At each end of a cargo deck stands a hoop of round 19 mm tube. Its two upright legs are 442 mm apart between centres. Across them, low down, goes the bar you are to design. It stops crates from sliding off and carries the lower edge of a 1.2 mm mesh panel that fills the hoop above it.

The bar's axis lies in the plane of the legs, 26 mm above the deck. The deck's edge is 32 mm outside that plane. Braking on a ramp pushes a 100 kg load against the bar with up to 300 N, which may all land in the middle. Hands and crates rub along it, and it gets wet. Make 400 a year.

Round tube of the legs' own size, 19 x 2 mm in S235, gives hands and crates no edge and leaves 16.5 mm under the bar, too little for a crate to slip through.

300 N in the middle of 423 mm gives 32 N m; the tube has 412 mm³, so 77 MPa.

The ends must meet round legs. A plain square cut would touch along a line and leave a wide gap to fill, so both ends are coped to a 19 mm circle about the leg's axis. With equal diameters a full cope would run out to knife edges that burn away under the arc. I saw the tube to 434 mm first, which blunts the tips 4 mm short of the leg's centre line.

Saw and cope are all the shaping it needs; the mesh is welded along its top, and the whole guard is then powder coated against the wet.

CAD program (CadQuery, mm):

```python
"""Guard bar along x, with its middle on the origin; z is up, and the deck lies at z = -26."""

import cadquery as cq

SIDES = (-1, 1)  # left, right
RAIL_D = 19
RAIL_T = 2
COPE_BACK = 4
GUARD_Y = 221

half = GUARD_Y

copes = (
    cq.Workplane("XY")
    .pushPoints([(s * half, 0) for s in SIDES])
    .circle(RAIL_D / 2)
    .extrude(RAIL_D, both=True)
)

bar = (
    cq.Workplane("YZ")
    .circle(RAIL_D / 2)
    .circle(RAIL_D / 2 - RAIL_T)
    .extrude(half - COPE_BACK, both=True)
    .cut(copes)
)

result = bar
```
